Each of two vacuum cups on a wafer load port grips the flat front of a pod's 1 kg door with about 100 N at -0.7 bar, and lets that door lie flat against the port door's face. The cup sits in a round recess, 45 mm across and 7 mm deep; from the recess floor, a central pin of 9 mm diameter rises through it, a 13 mm collar on the pin has its underside at 1.6 mm and its top at 3.5 mm, and the vacuum comes out of the pin's side at 5.2 mm. It works in clean air at 18 to 28 °C, must seal against the floor without adhesive so that it can be changed from the front, and is made 800 times a year.

The cup must touch the pod's door before the two faces meet, then disappear into its recess. Its lip therefore stands 8.5 mm above the recess floor, 1.5 mm proud of the face, and folds back under vacuum.

The lip is 43 mm across, which leaves 1 mm all round in the recess. Its area of 1,452 mm² at 0.07 N/mm² gives 102 N. The conical wall thins from about 2.2 mm at the hub to 0.7 mm at the lip, so that the edge bends first and follows the door.

The hub is 2 mm thick and the collar leaves it 1.6 mm, so it is squeezed by a fifth and seals on the floor. Its 8.7 mm bore is stretched over the 9 mm pin. With the pin out, the cup comes free, without glue or an insert.

I press it from silicone, which is soft enough to fold at this vacuum. Inside and outside both widen toward the lip, so a plain two-part mould, parting at the lip, releases it without side cores.

The part in FreeCAD (millimetres):

```python
"""Suction cup. Its lip stands proud of the door's face, and folds into the recess under vacuum. Its hub is stretched over the pin."""

import FreeCAD as App
import Part
from FreeCAD import Vector

REGISTRATION_D = 9
CUP_HOLE = 45
DOOR_FLOOR = 31
CUP_SEAT = 24
CUP_HUB = 2

lip, r, bore = DOOR_FLOOR - CUP_SEAT + 1.5, CUP_HOLE / 2 - 1, REGISTRATION_D / 2 - 0.15
points = [(bore, 0), (10, 0), (r, lip - 0.6), (r - 0.4, lip), (9, CUP_HUB), (bore, CUP_HUB)]
profile = Part.Face(Part.makePolygon([Vector(x, 0, z) for x, z in points + points[:1]]))
cup = profile.revolve(Vector(0, 0, 0), Vector(0, 0, 1), 360)

result = cup
Part.show(result)
```
